- Fixed journal on which a wheelbarrow's wheel turns.
- Datum: its middle, on the axle line.
- Wheel: two nylon bushes of 17 mm bore, each 40 mm long, 100 mm over their outer flanges. Greased; they must turn freely however hard the axle is tightened.
- Two steel brackets with 13 mm holes stand 51 mm either side of the datum and spring inwards when clamped.
- An M12 bolt passes through everything, tightened to 30 Nm.
- Load: up to 2,200 N across the axle, shared by the bushes.
- Grit and water get past the flanges.
- One a barrow, 4,000 a year.

The clamping must stop on the sleeve and not on the wheel, so it is 101 mm long, 1 mm more than the bushes over their flanges. That 1 mm is the wheel's end play.

The outside is 16.8 mm, for 0.2 mm of running play with grease. Pressure on the bushes is 2,200 / (17 x 80) = 1.6 MPa.

A bore of 12.7 mm passes the M12 bolt and leaves a wall of about 2 mm. Thirty newton metres pull with roughly 12.5 kN, or 132 MPa in the wall and 197 MPa on the end faces, where the 13 mm holes take some of the area. That is why it is S355.

It is turned from tube, parted and faced square, because a slanting end would cock the brackets. Chamfers of 0.5 mm on the outer edges lead it into the bushes. Zinc plating keeps the running face smooth.

The model, in CadQuery:

```python
"""Sleeve."""

import cadquery as cq

BEARING_D = 17
BEARING_L = 100
SLEEVE_D, SLEEVE_BORE, SLEEVE_L, CHAMFER = BEARING_D - 0.2, 12.7, BEARING_L + 1, 0.5  # greased; 0.2 of running play and 1 of end play

result = (
    cq.Workplane("XY")
    .circle(SLEEVE_D / 2)
    .extrude(SLEEVE_L / 2, both=True)
    .faces("<Z or >Z")
    .chamfer(CHAMFER)
    .faces(">Z")
    .workplane()
    .hole(SLEEVE_BORE)
)
```
